- Carrying frame of a 72 kg site robot: two people lift it, one at each side.
- Datum: x from the middle, y rearward from the front axle, z from the floor.
- It joins two steel straps, 40 wide, centred on x = ±170, from y = 172 to 352, undersides at z = 203.
- Hands grip near y = 130, at about z = 450 and x = ±320. Allow 720 N a side, jerks included.
- A cord holder clamps on at x = 320, y = 190, z = 450, and needs 25 of straight bar running fore and aft. Its steel rod, 10 thick, carries the mains cord and is earthed by its tip, which stands on the tube's inner side at x = 304.
- The frame itself is earthed by a screw in the left strap, at x = -157, y = 207.
- Keep clear of the chassis walls at x = ±122, a control box within x = ±193 behind y = 139, and a head that sweeps the full width ahead of y = -15.
- The machine must pass a doorway 800 wide.
- Knocks, rain and cement. 150 a year.

One continuous tube gives both grips and a front bar that ties them, with no joint where a hand goes. It starts under one strap, runs out to x = 320, up to z = 450, forward to y = 15, across, and back the same way: six bends, all at a 55 radius, so the bender keeps one set of tools.

The worst section is beside the strap. 720 N at 130 mm bends it with 94 N m, and the grip 132 mm ahead twists it with 95 N m. In 32 x 2 tube that makes 70 MPa and 36 MPa, about 94 MPa combined, against 235 MPa for S235. The diameter also suits a hand.

Mild steel bends and welds easily; powder coat follows once the straps are on. Two places are masked and stay bare, or the coat would cut the earth: a spot 12 across where the cord holder's rod meets the tube, and the earth screw's thread in the left strap. The ends stop at x = ±126, 4 short of the chassis walls. The front bar's face at y = -1 stays 14 behind the sweeping head, and the frame is 672 wide.

CAD program (CadQuery, mm):

```python
"""Frame tube."""

import cadquery as cq

TUBE_D, TUBE_WALL, TUBE_R = 32, 2, 55
FRAME_HALF, FRAME_END, FRAME_Y, FRAME_Z = 320, 126, (15, 262), (187, 450)
FRAME_SIDE = [(FRAME_END, FRAME_Y[1], FRAME_Z[0]), (FRAME_HALF, FRAME_Y[1], FRAME_Z[0]), (FRAME_HALF, FRAME_Y[1], FRAME_Z[1]), (FRAME_HALF, FRAME_Y[0], FRAME_Z[1])]
FRAME_CORNERS = FRAME_SIDE + [(-x, y, z) for x, y, z in FRAME_SIDE[::-1]]

path = cq.Wire.makePolygon([cq.Vector(*p) for p in FRAME_CORNERS]).fillet(TUBE_R)

result = (
    cq.Workplane("YZ", origin=FRAME_CORNERS[0])
    .circle(TUBE_D / 2)
    .circle(TUBE_D / 2 - TUBE_WALL)
    .sweep(path)
)
```
